A belt turns round a roller at the bottom of a robot's leg, and this pin is the roller's axle. Both belt strands pull the same way, so the pin carries twice the foot's force: 4.4 kN at peak, reversing never.

Distances run outward from the face of the leg's web:
- The web is 5 mm thick, behind the datum, with a 12 mm hole.
- A bridge, fixed to the web, has a second 12 mm hole from 21.5 to 26 mm.
- Between them is a needle bearing, whose inner ring is 12 mm in bore, 15.8 mm outside and 20 mm wide. It must lie from 1.2 to 21.2 mm, so that the roller clears the web.

The pin goes in by hand from the bridge's side, before the bridge is fitted, and must not wander out. Ten a year.

Held at one end only, the pin would load a 5 mm web in bending; held in web and bridge, it is a short beam of 26.25 mm span. With the whole load at mid-span the moment is 4,400 × 26.25 / 4 = 28.9 Nm. A section 11.98 mm outside with a 7 mm bore has a modulus of 149 mm³, so the stress is 194 MPa, moderate for 42CrMo4. The bore saves 9 g.

A collar, 15.5 mm across and 1.2 mm thick, does two jobs. It rests on the web, so the pin can't pass through, and it holds the bearing's inner ring at its distance. The bridge then closes the other side with 0.3 mm of play, so no clip is needed.

The pin is turned to 11.98 mm, a sliding fit in both 12 mm holes, with a lead-in at each end. It is 31 mm long and ends flush with web and bridge.

The model, in FreeCAD:

```python
"""Roller pin."""

import FreeCAD as App
import Part
from FreeCAD import Vector

LEAD_IN = 0.5
SPINE_WALL = 5
ROLLER_W = 21.5
PIN_D = 12
PIN_COLLAR = 1.2
EAR = 4.5


def make_roller_pin():
    d, collar = PIN_D - 0.02, PIN_D + 3.5
    section = [
        (7, -SPINE_WALL),
        (d - 2 * LEAD_IN, -SPINE_WALL),
        (d, -SPINE_WALL + LEAD_IN),
        (d, 0),
        (collar, 0),
        (collar, PIN_COLLAR),
        (d, PIN_COLLAR),
        (d, ROLLER_W + EAR - LEAD_IN),
        (d - 2 * LEAD_IN, ROLLER_W + EAR),
        (7, ROLLER_W + EAR),
    ]
    points = [Vector(diameter / 2, 0, z) for diameter, z in section]
    face = Part.Face(Part.makePolygon(points + points[:1]))
    return face.revolve(Vector(0, 0, 0), Vector(0, 0, 1), 360)


result = make_roller_pin()
Part.show(result)
```
